Close the front of a balcony battery's cast housing to IP65, so that only tools open it; 50,000 a year. From the centre line, floor and product front, the housing's 3.2 mm rim lies 22 mm back and spans ±199 mm from height 3 up to 195, then ±166 mm up to 258, with sills that reach ±204 mm up to height 5.6; outside a 2 mm sealing cord it has M4 threads at (±50, 9.5), (±150, 9.5), (±197, 99), (±170, 199), (±47, 251.5) and (±141, 251.5), the lowest and highest in bosses 11.2 mm wide with 4 mm corners; at height 99 the side walls' inner faces swerve inward round the threads, 5.6 mm from their axes, and gas inside can reach 10 kPa. A plastic cover, 5.5 mm back, brings 4.1 mm pegs at (±100, 125) and 8 mm hooks that catch outward, 15.5 mm back, at the side edges at heights 52 and 215, while a lamp board inside, 28 mm back, has M3 holes at (173, 15) and (173, 37) and shines forward at (184.5, 23.5) into a light guide, whose stem, under 4 mm thick, passes through the lid and whose 12 x 24 mm collar is bonded to the lid's front and seals the hole.

Gas at 10 kPa on about 0.09 m² pushes with 0.9 kN, or 75 N on each of twelve screws, and neighbouring screws are at most 104 mm apart. The cord lies in a groove 1.5 mm deep, which squeezes it by 25%. Groove and sealing land are milled in one clamping, so the casting's warp does not change the groove's depth.

I die-cast it in A380, because rim, ribs and bosses then come in one shot. The plate is 3 mm thick at the land, with three ribs each way, 11 mm high, against the pressure. Four cones enter the housing beside its outer bosses with about 0.4 mm of play and centre the lid before the screws go in.

The rim reaches forward to the cover and has windows for its hooks. The pegs' slots are 6 mm wide but 4.9 mm high: they carry the cover and let it grow sideways. Powder coat covers the outside.

The part in build123d (millimetres):

```python
"""Front lid."""

import functools
import math
from build123d import *

HALF_W = 210
HEIGHT = 255
BOTTOM = 3  # the feet lift the body
TOP, MID = BOTTOM + HEIGHT, BOTTOM + HEIGHT / 2
PANEL_Y = 5.5
LID_Y = 22
CAST_R = 0.8
SIDES = (1, -1)  # right, left
WALL = 3.2
BAY_X = 166  # half width of the housing's upper part
STEP_X = 199
STEP_Z = 195
STEP_R = 8
SILL_X, SILL_Z = 204, 5.6
SCREW_IN, LOBE, LOBE_XS = 6.5, 5.6, (-150, -50, 50, 150)  # rails on the housing's floor, which take the lid's lower screws
FRONT_LOBE_XS = (-141, -47, 47, 141)
RAIL_SCREWS = [(x, BOTTOM + SCREW_IN) for x in LOBE_XS]
EAR_X = 170
EAR_R = 4
LID_EAR_Z = 199
RIDGE_X = 197
RIDGE_Z = 99
LID_TAB = (10, 24)
LID_SCREWS = RAIL_SCREWS + [(x, TOP - SCREW_IN) for x in FRONT_LOBE_XS] + [(s * x, z) for x, z in ((EAR_X, LID_EAR_Z), (RIDGE_X, RIDGE_Z)) for s in SIDES]
BOARD_TAP = 5.2
GROOVE_W = 2.5
GROOVE_D = 1.5
CORD_OUT = GROOVE_W / 2  # the whole groove lies on the housing's wall
LAMP_X, LAMP_Z = 184.5, 23.5
LID_T, LID_RIM, LID_RIB, LID_RIB_Y = 3, 1.8, 1.8, 8
LID_STOCK, LID_RELIEF = 0.8, 0.4  # the sealing land is faced when its groove is cut; the field within stays as cast, and lies back
LID_RIB_XS, LID_RIB_ZS = (-100, 0, 100), (70, 125, 180)
SPIGOT_D, SPIGOT_HIGH, SPIGOT_LEAD, SPIGOT_IN = 4, 4, 12, 6.7  # four cones centre the lid between the outer rails and roof bosses
SPIGOTS = [(s * (xs[-1] - SPIGOT_IN), MID + t * (HEIGHT / 2 - SCREW_IN - SPIGOT_IN)) for s in SIDES for t, xs in ((1, FRONT_LOBE_XS), (-1, LOBE_XS))]
PEGS = [(s * LID_RIB_XS[-1], LID_RIB_ZS[1]) for s in SIDES]
PEG_SLOT = (6, 4.9, 2.4)
PEG_SLOT_DEEP = 9
PEG_BOSS = 9.5
HOOKS = [(STEP_X, 52), (BAY_X, 215)]
HOOK_Y = 15.5
HOOK_WINDOWS, HOOK_CUT = [(s * (x - 6), z) for s in SIDES for x, z in HOOKS], (14, 3)  # cut through the rim with a slot cutter
LAMP_BOARD_AT = (LAMP_X - 6.5, 28, 26)
LAMP_HOLES = [(-5, -11), (-5, 11)]
LAMP_SCREWS = [(LAMP_BOARD_AT[0] + u, LAMP_BOARD_AT[2] + v) for u, v in LAMP_HOLES]
BOARD_BOSS = 7
PITCH, CLEARANCE = {3: 0.5, 4: 0.7, 5: 0.8}, {3: 3.4, 4: 4.5, 5: 5.5}  # ISO 261, ISO 273
DOWN = (Align.CENTER, Align.CENTER, Align.MAX)


def tan(degrees):
    return math.tan(math.radians(degrees))


def across(y):
    """Sketch in x and z."""
    return Plane.XZ.offset(-y)


def to_front(spots, y):
    return [Location((x, y, z), (90, 0, 0)) for x, z in spots]


def to_rear(spots, y):
    return [Location((x, y, z), (-90, 0, 0)) for x, z in spots]


def rect(w, h, r=0, u=0, v=0):
    return span(u - w / 2, u + w / 2, v - h / 2, v + h / 2, r)


def span(u0, u1, v0, v1, r=0):
    return [(u0, v0, r), (u1, v0, r), (u1, v1, r), (u0, v1, r)]


def both_sides(half):
    return half + [(-u, *rest) for u, *rest in reversed(half)]


def outline(plane, corners, inset=0.0):
    """The face within corners (u, v, radius), moved inward by inset."""
    if sum(a[0] * b[1] - a[1] * b[0] for a, b in zip(corners, corners[1:] + corners[:1])) < 0:
        corners = corners[::-1]
    points, turns, edges = [Vector(c[0], c[1]) for c in corners], [], []
    for k, corner in enumerate(corners):
        a, b = (points[k] - points[k - 1]).normalized(), (points[(k + 1) % len(points)] - points[k]).normalized()
        half = math.atan2(a.cross(b).Z, a.dot(b)) / 2
        way, inward = math.copysign(1, half), Vector(-(a + b).Y, (a + b).X).normalized()
        tip = points[k] + inward * (inset / math.cos(half))
        r = max(corner[2] - way * inset, 0.3) if any(corner[2:]) else 0
        reach = r * abs(math.tan(half))
        turns.append((tip - a * reach, tip + inward * (way * r * (1 / math.cos(half) - 1)), tip + b * reach, r))
    for k, (start, middle, end, r) in enumerate(turns):
        if (start - turns[k - 1][2]).length > 1e-6:
            edges.append(Edge.make_line(turns[k - 1][2], start))
        if r:
            edges.append(Edge.make_three_point_arc(start, middle, end))
    return plane * Face(Wire(edges))


def flank(a, b):
    """The face between two like edges."""
    if a.geom_type == GeomType.LINE:
        return Face(Wire.make_polygon([a @ 0, a @ 1, b @ 1, b @ 0]))
    if (b.arc_center - a.arc_center).cross(a.normal()).length > 1e-6:
        return Face.make_surface_from_curves(a, b)
    return Face.revolve(Edge.make_line(a @ 0, b @ 0), math.degrees(a.length / a.radius), Axis(a.arc_center, (a @ 0 - a.arc_center).cross(a % 0)))


def tapered(wide, narrow, mode=Mode.ADD):
    """The solid between two like outlines, with flat and conical sides."""
    add(Solid(Shell([wide, narrow, *map(flank, wide.edges(), narrow.edges())])), mode=mode)


def prism(corners, plane, start, end, draft=0, inset=0.0, mode=Mode.ADD):
    """Extrudes an outline from start to end; a positive draft narrows it on the way."""
    face, way = outline(plane(start), corners, inset), plane(end).origin - plane(start).origin
    if draft:
        tapered(face, outline(plane(end), corners, inset + way.length * tan(draft)), mode)
    else:
        extrude(face, way.length, dir=way.normalized(), mode=mode)


def turned(profile, mode=Mode.ADD):
    """Revolves (radius, z, corner radius) about z."""
    revolve(outline(Plane.XZ, profile), Axis.Z, mode=mode)


def pattern(shape, places, mode=Mode.ADD):
    with Locations(*places):
        add(shape, mode=mode)


def bosses(places, d, height, draft=2, mode=Mode.ADD):
    """Round bosses whose top, d across, lies at each place."""
    with Locations(*places):
        Cone(d / 2 + height * tan(draft), d / 2, height, align=DOWN, mode=mode)


def bores(places, d, depth):
    with Locations(*places):
        Cylinder(d / 2, depth, align=DOWN, mode=Mode.SUBTRACT)


def stepped(places, d, depth, drill, floor):
    """Blind holes that are drilled to the floor, then reamed or tapped to the depth."""
    with BuildPart() as hole:
        turned([(0, 0), (d / 2, 0), (d / 2, -depth), (drill / 2, -depth), (drill / 2, -floor), (0, -floor - drill / 2 * tan(20))])
    pattern(hole.part, places, Mode.SUBTRACT)


def tapped(places, d, depth):
    stepped(places, d, depth, d - PITCH[d], depth + 2.5 * PITCH[d])


def inside_corners(part, *planes):
    """The sharp hollow edges; with planes, those that lie in one of them."""
    first, found = {}, []
    for face in part.faces():
        for edge in face.edges():
            other = first.setdefault(edge, face)
            if other is not face and (not planes or any(all(abs((edge @ t - plane.origin).dot(plane.z_dir)) < 0.01 for t in (0, 0.4, 1)) for plane in planes)):
                if other.normal_at(edge @ 0.5).cross(face.normal_at(edge @ 0.5)).dot(edge % 0.5) > 0.5:
                    found.append(edge)
    return ShapeList(found)


def lobes(face, tip, xs):
    return [c for x in xs for c in ((x - LOBE, face, 2.5), (x - LOBE, tip, 4), (x + LOBE, tip, 4), (x + LOBE, face, 2.5))]


def mouth(side, roof_xs=()):
    """The room's outline: the floor with its rails, the right side as given and its mirror image, the roof with its bosses."""
    left = both_sides(side)[len(side):]
    return lobes(BOTTOM + WALL, BOTTOM + SCREW_IN + LOBE, LOBE_XS) + side + lobes(TOP - WALL, TOP - SCREW_IN - LOBE, roof_xs)[::-1] + left


def ridge(face, r):
    """The corners by which a side wall swerves inward, to pass the lid's side screw at r."""
    tip = RIDGE_X - r * math.sqrt(2)
    return [(face, RIDGE_Z - (face - tip), 3.5), (tip, RIDGE_Z, r), (face, RIDGE_Z + (face - tip), 3.5)]


NARROW_SIDE = [(BAY_X - WALL, BOTTOM + WALL, 3), (BAY_X - WALL, TOP - WALL, 3)]
WIDE_SIDE = [(STEP_X - WALL, BOTTOM + WALL, STEP_R - WALL), *ridge(STEP_X - WALL, LOBE), (STEP_X - WALL, STEP_Z - WALL, STEP_R - WALL), (BAY_X - WALL, STEP_Z - WALL, 3.5), NARROW_SIDE[1]]
FRONT_MOUTH = mouth(WIDE_SIDE, FRONT_LOBE_XS)


def groove(edge, start, end):
    with BuildPart() as band:
        prism(edge, across, start, end, inset=-CORD_OUT - GROOVE_W / 2)
        prism(edge, across, start, end, inset=-CORD_OUT + GROOVE_W / 2, mode=Mode.SUBTRACT)
    return band.part


LID_EDGE = both_sides([(STEP_X, BOTTOM, 3.5), *ridge(STEP_X, EAR_R + 0.5), (STEP_X, STEP_Z, STEP_R), (EAR_X + 7.5, STEP_Z, 1), (EAR_X + 7.5, LID_EAR_Z + 7.5, 5), (BAY_X, LID_EAR_Z + 7.5, 1), (BAY_X, TOP, 0.8)])


@functools.cache
def front_lid_body():
    """As cast, with stock on the sealing land."""
    floor, field, land = LID_Y - LID_T, LID_Y - LID_RELIEF, LID_Y + LID_STOCK
    with BuildPart() as lid:
        prism(LID_EDGE, across, land, PANEL_Y, 1)
        for s in SIDES:  # the sills run on to the front; a tab takes each side screw
            prism(span(s * (STEP_X - 5), s * SILL_X, BOTTOM, SILL_Z), across, land, PANEL_Y, 1)
            prism(rect(*LID_TAB, 1, s * (RIDGE_X + EAR_R - LID_TAB[0] / 2), RIDGE_Z), across, land, floor, 3)
        prism(FRONT_MOUTH, across, field, land, -30, -CORD_OUT, Mode.SUBTRACT)
        with BuildPart(mode=Mode.SUBTRACT):
            prism([(x, z, max(r, 2 * LID_RIM) if z == TOP else r) for x, z, r in LID_EDGE], across, PANEL_Y, floor, 2.5, LID_RIM)
            for x in LID_RIB_XS:
                prism(rect(LID_RIB, HEIGHT, 0, x, MID), across, LID_RIB_Y, floor, -3, mode=Mode.SUBTRACT)
            for z in LID_RIB_ZS:
                prism(rect(2 * HALF_W, LID_RIB, 0, 0, z), across, LID_RIB_Y, floor, -3, mode=Mode.SUBTRACT)
        bosses(to_front(PEGS, LID_RIB_Y), PEG_BOSS, floor - LID_RIB_Y, 3)
        for x, z in PEGS:
            prism(rect(*PEG_SLOT, x, z), across, LID_RIB_Y, LID_RIB_Y + PEG_SLOT_DEEP, 3, mode=Mode.SUBTRACT)
        bosses(to_rear(LAMP_SCREWS, LAMP_BOARD_AT[1]), BOARD_BOSS, LAMP_BOARD_AT[1] - field, 4)
        bosses(to_rear(SPIGOTS, LID_Y + SPIGOT_HIGH), SPIGOT_D, SPIGOT_HIGH + LID_RELIEF, SPIGOT_LEAD)
        fillet(inside_corners(lid.part), CAST_R)
    return lid.part


with BuildPart() as lid:
    add(front_lid_body())
    with BuildPart(mode=Mode.SUBTRACT):  # the land is faced
        prism(span(-HALF_W, HALF_W, 0, TOP + BOTTOM), across, LID_Y, LID_Y + SPIGOT_HIGH)
        prism(FRONT_MOUTH, across, LID_Y, LID_Y + SPIGOT_HIGH, inset=-CORD_OUT, mode=Mode.SUBTRACT)
    add(groove(FRONT_MOUTH, LID_Y + SPIGOT_HIGH, LID_Y - GROOVE_D), mode=Mode.SUBTRACT)  # its cutter also trims the cones' roots
    bores(to_rear(LID_SCREWS + [(LAMP_X, LAMP_Z)], LID_Y), CLEARANCE[4], LID_T)
    tapped(to_rear(LAMP_SCREWS, LAMP_BOARD_AT[1]), 3, BOARD_TAP)
    bores(to_front(HOOK_WINDOWS, HOOK_Y), *HOOK_CUT)

result = lid.part
```
